In a two-stage rotary vane vacuum pump, this plate closes the first stage toward the motor and carries the rotor's drive end. Sizes in mm from the shaft's axis, seen from the stator, x right and y up.

- Rotor: journal 19.96 across, 1,400 rpm. Its body, 63.92 across, runs 0.04 from the plate.
- Stator: grey iron, bore 80 centred at (0, -8). Between rotor and bore only 0.04 is left at the top.
- Pump housing behind: an oil-filled room 26 across round the shaft, and an oil hole of 4 at (0, -67) that must stay open.
- Distance from housing to stator: 12.
- Passages to carry through: inlet gas, 16 across, at (-26, 29); ballast air, 6 across, at (45, 4).
- Four M8 screws clamp the stack, at (±42, 40) and (±34, -48). Dowels of 6 sit at (±46, -8).
- Air at 1 bar on rotor and vanes, at most 80 across and 72 long, loads each bearing with 0.1 x 80 x 72 / 2 = 290 N.
- Oil at 70 °C; 30 a year.

Position matters most here. The rotor passes the bore at 0.04 mm, so any error between bearing and dowels comes straight out of that gap. The bearing is therefore reamed in the same set-up as the dowel holes.

The plate is its own bearing. Over 12 mm of length, 290 N give 290 / (20 x 12) = 1.2 MPa at 1.5 m/s, which oiled grey iron stands without a bush. The oil room behind feeds it. Iron also grows with heat as the stator does, so the gaps keep their size.

Both faces are ground: one seals on the housing, the other is the wall along which rotor and vanes run.

The dowel holes are 5.985 mm, so that the dowels stay pressed in this plate while its neighbours slide on and off.

The outline is 104 mm wide, which leaves metal outside the dowels and screws. It ends 60 mm below the shaft, and so leaves the oil hole at 67 open.

It is milled from grey iron.

CAD program (FreeCAD, mm):

```python
"""Bearing plate. Carries the drive journal, and is the first stage's ground end wall."""

import FreeCAD as App
import Part
from FreeCAD import Vector

CLEAR = {3: 3.4, 4: 4.5, 5: 5.5, 6: 6.6, 8: 9, 10: 11}
PUMP_JOURNAL = 20
ECCENTRIC = 8
FRONT_T = 12
CELL_TOP, CELL_SIDE = 50, 52
CELL_OUTLINE = ((40, -60), (CELL_SIDE, -25), (CELL_SIDE, 46), (48, CELL_TOP))
CELL_SCREWS, CELL_DOWELS = ((-42, 40), (42, 40), (-34, -48), (34, -48)), ((-46, -ECCENTRIC), (46, -ECCENTRIC))
CELL_DOWEL = 6
CELL_PRESSED = CELL_DOWEL - 0.015
GALLERY_X = 26
GALLERY_Y = 29
GALLERY_D = 16
BALLAST_AT = (45, 4)
BALLAST_D = 6


def both_sides(half):
    """A closed outline from its right half."""
    return [*half, *[(-x, y) for x, y in reversed(half)]]


def cell_block(length):
    """The outline that stators and plates share, with the holes for their four screws."""
    points = [Vector(x, y, 0) for x, y in both_sides(CELL_OUTLINE)]
    outline = Part.Face(Part.makePolygon(points + points[:1]))
    block = outline.extrude(Vector(0, 0, length))
    return block.cut([Part.makeCylinder(CLEAR[8] / 2, length, Vector(x, y, 0)) for x, y in CELL_SCREWS])


plate = cell_block(FRONT_T)
holes = [
    Part.makeCylinder(PUMP_JOURNAL / 2, FRONT_T),
    Part.makeCylinder(GALLERY_D / 2, FRONT_T, Vector(-GALLERY_X, GALLERY_Y, 0)),
    Part.makeCylinder(BALLAST_D / 2, FRONT_T, Vector(*BALLAST_AT, 0)),
]
holes += [Part.makeCylinder(CELL_PRESSED / 2, FRONT_T, Vector(x, y, 0)) for x, y in CELL_DOWELS]

result = plate.cut(holes)
Part.show(result)
```
